- Presses a swivelling air pad against a granite rib with 460 N, and gives way as the aluminium slide grows by 11 µm.
- Datum: the rib's face, on the pad's axis.
- Pad: a cone for a ball of diameter 8, centred at 17.5. A fork 0.5 thick with a 6.2 slot lies on the pad's back at 20 and keeps the ball in.
- Post: a 15 H7 bore that starts at 22. An M4 screw enters from the side at height 31, its tip 6.2 from the axis; it must keep the plunger from falling out.
- Disc springs: 14 outside, 7.2 bore, from 38 to 45.8 when loaded, about 460 N per mm. A flat screw closes the bore behind them.
- With that screw backed off, the pad must draw back by at least 0.5, so that the slide can be run in between the ribs.
- No grease. 24 a year.

Ball, shank and spigot share one axis, so the plunger is turned from bar. Stainless 303 cuts cleanly and needs no oil against rust.

The shank measures 14.96 mm in the 15 H7 bore. At least 0.04 mm of play lets it slide dry, and the disc springs need only microns of movement: 11 µm of growth changes the force by 0.011 x 460 = 5 N.

A groove 5 mm wide surrounds the 4 mm screw. It allows 0.7 mm back, for running the slide in, and 0.3 mm forward, so the plunger cannot drop out. Its floor has a diameter of 12, so the screw's tip stays 0.2 mm clear.

Between ball and shank a 5 mm neck starts at 20.6, just behind the fork, whose slot is wider by 0.6 mm each side, which lets the pad tilt. It carries 460 / 19.6 = 23 N/mm².

Behind, a spigot of diameter 7 centres the springs. It is 6 mm long and ends 1.8 mm short of the screw.

CAD program (FreeCAD, mm):

```python
"""Ball plunger. Slides in its post, where a screw's tip in the groove keeps it; its spigot centres the disc springs."""

import FreeCAD as App
import Part
from FreeCAD import Vector

BALL_D, BALL_Z = 8, 17.5
STUD_Z = (22.5, 39.5)
PLUNGER_D, PLUNGER_TOP, PLUNGER_GROOVE = 15, 38, (6, 28.3, 33.3)  # of a sprung pad; the groove's radius and its ends


def turned(profile):
    """A profile of (radius, z), revolved about z."""
    points = [Vector(radius, 0, z) for radius, z in profile]
    section = Part.Face(Part.makePolygon(points + points[:1]))
    return section.revolve(Vector(0, 0, 0), Vector(0, 0, 1), 360)


r, low, top, (floor, near, far) = PLUNGER_D / 2 - 0.02, STUD_Z[0], PLUNGER_TOP, PLUNGER_GROOVE
plunger = turned([(0, BALL_Z), (2.5, BALL_Z), (2.5, low), (r - 0.6, low), (r, low + 0.6), (r, near), (floor, near), (floor, far), (r, far),
                  (r, top - 0.4), (r - 0.4, top), (3.5, top), (3.5, top + 5.5), (3, top + 6), (0, top + 6)])
ball = Part.makeSphere(BALL_D / 2, Vector(0, 0, BALL_Z))

result = plunger.fuse(ball).removeSplitter()
Part.show(result)
```
